- Closes the water tank of a window robot. The user pulls it before most runs, often with wet fingers, and must not lose water when the robot hangs upright.
- Datum: the robot's centre; z from the glass.
- Tank top: z 50.1, 1.5 mm thick, edge at x -61.4. Fill hole: round-ended slot 6.6 x 16 mm, long side along y, centred at (-53.6, 16).
- A 1.5 mm breather hole at (-53, 0), with a membrane under it, must reach outside air with the cap on.
- The housing's deck, z 53, is cut away there as far as x -48.6, from y -8.4 to 27.4, with 5.4 mm corners. Its side wall is at x -64.5. The cap should finish level with the deck.
- 50,000 a year.

One soft piece can be lid, plug and handle, so the cap is compression moulded in silicone.

The lid is 2.9 mm thick, level with the deck, and leaves 0.4 mm to the cut-out's edges. A round tab of 6 mm radius stands about 3 mm out past the side wall, where a wet finger finds it.

The plug is 0.3 mm larger than the hole on each side, which makes the seal. Below the tank's 1.5 mm top it swells to 0.55 mm a side, so a bead holds it in; from there it tapers to less than the hole and finds its own way. It is hollow from below, so the bead can fold inward as it passes.

A groove in the underside, 1.4 mm wide and 0.5 mm deep, runs from the breather to 1.7 mm past the tank's edge. Air gets in there while the cap is shut.

The model, in OpenSCAD:

```openscad
// Tank cap.

$fn = 96;

LOBE_R = 71;  // lobes, their distance from the middle, half the waist
LOBE_Y = 74;
WAIST = 65;
DECK_Z = 53;
CAP_Y = 9.5;
CAP_L = 35;
CAP_X = -49;
CAP_CORNER = 5;
TAB_X = -61.5;
NOZZLE_Y = 2;
TAB_R = 6;
TANK_X = -61.6;
TANK_WALL = 1.5;
TANK_TOP = 50.1;
CAP_T = DECK_Z - TANK_TOP;
FILL_X = -53.6;
FILL_Y = 16;
FILL_W = 6.6;
FILL_L = 16;
BREATHER_AT = [-53, 0];
CAP_BEAD = 0.55;
EPS = 0.01;

// A rectangle between two corners.
module patch(x0, y0, x1, y1, corner = 0) {
    offset(r = corner) offset(delta = -corner)
        translate([x0, y0]) square([x1 - x0, y1 - y0]);
}

// The hollow arc at the waist, tangent to the two lobes, as a full circle.
module hollow(inset = 0) {
    lobe = LOBE_R - inset;
    waist = WAIST - inset;
    r = (pow(waist, 2) + pow(LOBE_Y, 2) - pow(lobe, 2)) / (2 * (lobe - waist));
    translate([-waist - r, 0]) circle(r, $fn = 1440);
}

// The fill hole's slot from the height root to the height tip, narrowing by the draft;
// over lengthens it beyond the root.
module fill_hole(grow, root, tip, angle, over = 0) {
    r = FILL_W / 2 + grow;
    h = abs(tip - root);
    translate([FILL_X, FILL_Y, root])
        mirror([0, 0, tip < root ? 1 : 0])
            hull()
                for (s = [-1, 1])
                    translate([0, s * (FILL_L - FILL_W) / 2, -over])
                        cylinder(h = h + over, r1 = r + over * tan(angle), r2 = r - h * tan(angle));
}

module tank_cap() {
    bead_z = TANK_TOP - TANK_WALL - 0.1;
    difference() {
        union() {
            translate([0, 0, TANK_TOP])
                linear_extrude(CAP_T) {
                    difference() {
                        patch(-WAIST - 10, CAP_Y - CAP_L / 2, CAP_X, CAP_Y + CAP_L / 2, CAP_CORNER);
                        hollow(0.8);
                    }
                    translate([TAB_X, NOZZLE_Y]) circle(TAB_R);
                }
            // plug, with a bead under the tank's top
            fill_hole(0.3, TANK_TOP, bead_z - EPS, 2, over = EPS);
            fill_hole(CAP_BEAD, bead_z, TANK_TOP - 3.5, 25);
        }
        fill_hole(-1.6, TANK_TOP - 3.5, TANK_TOP, 3, over = EPS);
        // air groove from the outside to the tank's breather
        translate([0, 0, TANK_TOP - EPS])
            linear_extrude(0.5 + EPS)
                patch(TANK_X - 1.5, BREATHER_AT[1] - 0.7, BREATHER_AT[0] + 0.7, BREATHER_AT[1] + 0.7);
    }
}

tank_cap();
```
